Two parallel bars under a camera platform carry a prompter in front and balance weights behind. Along y, from the pan axis toward the operator, the platform's flat underside reaches from −70 to 200 mm, and holds each bar by M8 screws at y −30 and 150; the bars can slide by 15 mm either way. The prompter's upright bolts against the bars' front ends at y −100, with two M6 screws in each, 9 and 26 mm below the platform. It weighs 20 kg, centred 200 mm further forward. The weights are steel plates 100 mm long, centred at y 395 on an M8 stud in each bar, 9 kg at most. Operators handle the bars when they balance the camera. At two per stand, 80 are needed a year.

Flat bar does this as it comes: 20 × 35 mm 6061-T6, sawn to 550 mm and drilled in a jig. It runs from the prompter's face at y −100 to 450, just past the weights when they stand in their middle position.

The height is there for the front end. Each bar takes half of 196 N × 200 mm, about 20 N m, and the upper M6 screw, 26 mm above the lower edge, holds it with some 750 N. Its thread is 18 mm deep. Bending is worst at the front M8 thread, 270 mm behind the prompter's centre: 98 N × 270 mm over the 2,780 mm³ that the hole leaves is only 10 MPa.

Three M8 threads in the top, 16 mm deep, take the platform's two screws and the weights' stud. All edges are broken by 0.3 mm, since hands slide along them.

The model, in build123d:

```python
"""Balance rail."""

import math
from build123d import *

PITCH = {3: 0.5, 4: 0.7, 5: 0.8, 6: 1, 8: 1.25, 10: 1.5, 12: 1}
CUT_EDGE_BREAK = 0.3  # on sheet, plate and bar that hands meet, where it is too large to tumble
PLATFORM_LOW = 1290
RAIL_X = 45
RAIL_W = 20
RAIL_H = 35
RAIL_Y = (-100, 450)
RAIL_SCREW_Y = (-30, 150)
WEIGHT_Y = 395
UPRIGHT_SCREWS = [(x, z) for x in (-RAIL_X, RAIL_X) for z in (1264, 1281)]
CUT, CENTRE = Mode.SUBTRACT, [(0, 0)]


def outline(corners, plane=Plane.XY):
    """A sketch through corners (x, y), or (x, y, radius) where they are round."""
    with BuildSketch(plane) as sketch:
        points = [c[:2] for c in corners]
        clockwise = sum(a[0] * b[1] - a[1] * b[0] for a, b in zip(points, points[1:] + points[:1])) < 0
        Polygon(*(points[::-1] if clockwise else points), align=None)
        for x, y, radius in (c for c in corners if len(c) > 2 and c[2]):
            fillet(sketch.vertices().sort_by_distance((x, y, 0))[0], radius)
    return sketch.sketch


def prism(corners, z0, z1, plane=Plane.XY, mode=Mode.ADD):
    extrude(outline(corners, plane.offset(min(z0, z1))), abs(z1 - z0), dir=plane.z_dir, mode=mode)


def block(x0, x1, y0, y1, z0, z1, radius=0, plane=Plane.XY, mode=Mode.ADD):
    prism([(x0, y0, radius), (x1, y0, radius), (x1, y1, radius), (x0, y1, radius)], z0, z1, plane, mode)


def boss(diameter, z0, z1, at=CENTRE, plane=Plane.XY, mode=Mode.ADD):
    with BuildSketch(plane.offset(min(z0, z1))) as sketch:
        with Locations(*at):
            Circle(diameter / 2)
    extrude(sketch.sketch, abs(z1 - z0), dir=plane.z_dir, mode=mode)


def bore(diameter, z0, z1, at=CENTRE, plane=Plane.XY):
    boss(diameter, z0, z1, at, plane, CUT)


def tapped(size, mouth, depth, at=CENTRE, plane=Plane.XY):
    """Blind threads from z = mouth, over depth (signed); the tap drill goes two pitches further."""
    bore(size, mouth, mouth + depth, at, plane)
    bore(size - PITCH[size], mouth, mouth + depth + math.copysign(2 * PITCH[size], depth), at, plane)


low = PLATFORM_LOW - RAIL_H
with BuildPart() as rail:
    block(-RAIL_W / 2, RAIL_W / 2, *RAIL_Y, low, PLATFORM_LOW)
    chamfer(rail.edges(), CUT_EDGE_BREAK)
    tapped(8, PLATFORM_LOW, -16, [(0, y) for y in (*RAIL_SCREW_Y, WEIGHT_Y)])
    tapped(6, -RAIL_Y[0], -18, [(0, z) for x, z in UPRIGHT_SCREWS if x > 0], Plane.XZ)

result = rail.part
```
